- Joins a palletizer's forearm to its gripper drive and houses that drive's motor.
- Datum: the forearm's end pivot; x rearward, z up.
- Pivot: a 39.98 mm pin along y through a joint 139.9 mm wide. Caps 46 mm across bear at y = ±85.
- The forearm, 120 mm wide with a 52 mm nose radius, swings from 17° below level, rearward, to 10° forward of vertical.
- Reducer: axis at x = −150, 100 mm pilot, six M8 on a 140 mm circle, seat at z = −75 from below.
- Motor on the reducer: 60 mm square, from z = −55 to 64, with plugs; cables enter from above.
- Levelling rod: 20 mm pin at x = −150, z = 132; the rod's middle lies at y = −110 and its spacer ends at y = −90. The pin takes 15 mm of metal, then a 32 mm washer. Force 2.9 kN.
- Load: 160 kg on the reducer's axis.
- Mass here counts against payload. 300 a year.

A fork, a motor housing and a rod ear in one light piece would take many welded plates. At 300 a year a sand casting in A356 suits better, parted at pivot height, with one core for the motor's room and 1 to 1.5° of draft.

The room has a 66 mm radius round the 60 mm motor, leaving space for plugs. Outside, the casting has a 95 mm radius. The floor is 20 mm thick, which gives the reducer's M8 screws 17 mm of thread. The rim ends at z = 72, above the motor, and takes a lid.

The fork is open above and behind for the forearm. Its faces are milled to ±70 mm and spot-faced at ±85, which leaves 15 mm round each bore. The rod pulls at y = −110, outside the fork, so the bore beside it takes 2.9 × 187.5 / 155 = 3.5 kN from the rod and half the payload's 1.6 kN: at most 4.3 kN on 40 × 15 mm², about 7 MPa, which is low for A356.

The ear rises on the rod's side only. It is milled at y = −90 and recessed behind, so 15 mm remains at the pin.

The part in build123d (millimetres):

```python
"""Wrist bracket."""

import functools
import math
from build123d import *

WRIST_OFFSET = 150
FRONT_CRANK = (-150, 132)
PITCH = {3: 0.5, 4: 0.7, 5: 0.8, 6: 1, 8: 1.25, 10: 1.5, 12: 1.75, 16: 2, 20: 2.5}
TAP_DRILL = {3: 2.5, 4: 3.3, 5: 4.2, 6: 5, 8: 6.8, 10: 8.5, 12: 10.2, 16: 14}


def circle_of(across, count, first=0.0):
    """Evenly spaced points on a bolt circle."""
    return [(across / 2 * math.cos(a), across / 2 * math.sin(a)) for a in (math.radians(first + k * 360 / count) for k in range(count))]


ARM_W = 140
CHEEK_T = 15
PIN_D = 40
FORK = ARM_W / 2 + CHEEK_T                  # a cheek's outer face
ROD_PIN = 20
CRANK_T = 15
WRIST_R, WRIST_LOW, WRIST_TOP, WRIST_FLOOR, WRIST_BACK, WRIST_BOSS = 95, -75, 72, -55, -80, 48
CUP_R, CUP_X, CUP_BACK, EAR_GAP, EAR_PAD, EAR_STEP, DRAFT = 66, -163, -94, 67, 90, 102, 1.5
EAR = [(-180.5, 40, 0), (-20, 20, 10), (*FRONT_CRANK, 28)]     # carries the levelling rod's pin
RIM_BACK, FORK_BACK, SPOT_FACE, WASHER_SINK = -85, -52, 54, 34
SIDE_SCREW, SIDE_SEAT = (-140, 2 - WRIST_R, -35), 18            # on a spot face; it takes a hose clamp where a hand needs one
LID_SCREWS = [(-218, -52), (-218, 52), (-110, 79)]
WRIST_PILOT = 100
WRIST_BOLTS = circle_of(140, 6, 90)
X, Y, Z = Vector(1, 0, 0), Vector(0, 1, 0), Vector(0, 0, 1)


def at(x=0.0, y=0.0, z=0.0, way=Z, across=None):
    """A place whose z points along way."""
    return Plane((x, y, z), x_dir=across or (Y if abs(Vector(way).X) > 0.9 else X), z_dir=way).location


def on_face(points, z, way=Z):
    """Places at these points of a level face."""
    return [at(x, y, z, way) for x, y in points]


def outline(points):
    """A polygon; a third number rounds that corner."""
    with BuildSketch() as sketch:
        Polygon(*[p[:2] for p in points], align=None)
        for x, y, radius in (p for p in points if len(p) == 3):
            fillet(sketch.vertices().sort_by_distance((x, y, 0))[0], radius)
    face = sketch.face()
    return face if face.normal_at().Z > 0 else -face


def tangents(circles):
    """The lines that touch circles (x, y, r), taken anticlockwise, each with the next."""
    lines = []
    for (x0, y0, r0), (x1, y1, r1) in zip(circles, circles[1:] + circles[:1]):
        out = math.atan2(y1 - y0, x1 - x0) - math.acos((r0 - r1) / math.hypot(x1 - x0, y1 - y0))
        lines.append([(x + r * math.cos(out), y + r * math.sin(out)) for x, y, r in ((x0, y0, r0), (x1, y1, r1))])
    return lines


def wrapped(circles):
    """The outline of a band laid round circles (x, y, r)."""
    lines = tangents(circles)
    with BuildLine() as band:
        for (start, end), (onward, _), circle in zip(lines, lines[1:] + lines[:1], circles[1:] + circles[:1]):
            Line(start, end)
            if circle[2]:
                TangentArc(end, onward, tangent=Vector(end) - Vector(start))
    return Face(band.wire())


def section(points):
    """Half the section of a round piece about Z, from (radius, z); a third number chamfers that corner."""
    out = []
    for before, here, after in zip(points[-1:] + points, points, points[1:] + points[:1]):
        corner = Vector(here[:2])
        out += [corner + (Vector(p[:2]) - corner).normalized() * here[2] for p in (before, after)] if len(here) == 3 else [corner]
    return Plane.XZ * outline([(p.X, p.Y) for p in out])


def holes(diameter, points):
    """Through holes in a plate."""
    with Locations(*points):
        Hole(diameter / 2)


def recess(diameter, depth, places):
    """Flat-bottomed holes; each place's z points out of the metal."""
    with Locations(*places):
        Cylinder(diameter / 2, depth, align=(Align.CENTER, Align.CENTER, Align.MAX), mode=Mode.SUBTRACT)


@functools.cache
def tap_shape(size, depth):
    core, drilled = TAP_DRILL[size] / 2, depth + 3 * PITCH[size]
    return Solid.revolve(section([(0, 0), (size / 2, 0), (size / 2, -depth), (core, -depth), (core, -drilled), (0, -drilled - core * math.tan(math.radians(31)))]), 360, Axis.Z)


def tapped(size, depth, places):
    """Tapped holes, drilled three pitches deeper than the thread; the reducer's two front ones come out in the motor's room."""
    add([place * tap_shape(size, depth) for place in places], mode=Mode.SUBTRACT)


def block(xs, ys, zs, mode=Mode.ADD):
    with Locations((sum(xs) / 2, sum(ys) / 2, sum(zs) / 2)):
        Box(*(abs(b - a) for a, b in (xs, ys, zs)), mode=mode)


def rectangle(length, width, radius, x=0.0, y=0.0):
    return Pos(x, y) * outline([(i * length / 2, j * width / 2, radius) for i, j in ((1, -1), (1, 1), (-1, 1), (-1, -1))])


def shifted(points, x, y):
    return [(u + x, v + y) for u, v in points]


def drafted(plan, height, angle=DRAFT):
    """What a plan at the parting gives, to height, with its sides leaning in."""
    return Solid.extrude_taper(plan, Z * height, angle)


def wrist_cup(low, high):
    """The motor's room: the casting's core."""
    cup = Solid.extrude(Pos(0, 0, low) * wrapped([(CUP_X, 0, CUP_R), (CUP_BACK - 20, 20 - CUP_R, 20), (CUP_BACK - 20, CUP_R - 20, 20)]), Z * (high - low))
    return cup.fillet(3, cup.faces().sort_by(Axis.Z)[0].edges())


@functools.cache
def wrist_casting(stock=0.0):
    """The bracket as cast, about the pivot and parted at its height, with stock under the floor and on the rim."""
    plan = wrapped([(-WRIST_OFFSET, 0, WRIST_R), (70, -WRIST_R, 0), (70, WRIST_R, 0)])
    gap = Pos(WRIST_BACK + 100, 0) * rectangle(200, 2 * EAR_GAP, 8)
    low, top = WRIST_LOW - stock, WRIST_TOP + stock
    cup = wrapped([(-260, WRIST_LOW, 0), (WRIST_LOW, WRIST_LOW, 0), (0, 0, WRIST_BOSS), (RIM_BACK, WRIST_TOP, 0), (-260, WRIST_TOP, 0)])
    with BuildPart() as part:
        extrude(Plane.XZ * cup, WRIST_R + 5, both=True)
        block((-260, RIM_BACK), (-100, 100), (0, top))
        block((-260, WRIST_LOW), (-100, 100), (low, 0))
        extrude(Plane.XZ.offset(EAR_GAP - 1) * wrapped(EAR), 40)
        add(drafted(plan, 190, 1) + drafted(plan, -90, 1), mode=Mode.INTERSECT)
        add([drafted(gap, 190, -DRAFT), drafted(gap, -90, -DRAFT)], mode=Mode.SUBTRACT)
        lean = EAR_GAP + math.tan(math.radians(DRAFT)) * top
        extrude(at(-200, way=X) * outline([(-lean, top), (0, top), (0, 190), (-EAR_GAP - math.tan(math.radians(DRAFT)) * 190, 190)]), 140, mode=Mode.SUBTRACT)
    return part.part


with BuildPart() as part:
    add(wrist_casting())
    add(wrist_cup(WRIST_FLOOR, WRIST_TOP + 1), mode=Mode.SUBTRACT)
    holes(WRIST_PILOT, [(-WRIST_OFFSET, 0)])
    block((FORK_BACK, WRIST_R), (-ARM_W / 2, ARM_W / 2), (WRIST_LOW, 120), Mode.SUBTRACT)
    recess(PIN_D, 2 * WRIST_R, [at(0, WRIST_R, 0, Y)])
    recess(SPOT_FACE, WRIST_R - FORK, [at(0, s * WRIST_R, 0, Y * s) for s in (-1, 1)])
    block((-220, 0), (-WRIST_R - 5, -EAR_PAD), (EAR_STEP, 200), Mode.SUBTRACT)
    recess(ROD_PIN, 30, [at(FRONT_CRANK[0], -WRIST_R, FRONT_CRANK[1], -Y)])
    recess(WASHER_SINK, 20, [at(FRONT_CRANK[0], 20 - EAR_PAD + CRANK_T, FRONT_CRANK[1], Y)])
    tapped(8, 17, on_face(shifted(WRIST_BOLTS, -WRIST_OFFSET, 0), WRIST_LOW, -Z))
    tapped(5, 11, on_face(LID_SCREWS, WRIST_TOP))
    recess(SIDE_SEAT, 5, [at(*SIDE_SCREW, Y)])
    tapped(8, 14, [at(*SIDE_SCREW, -Y)])

result = part.part
```
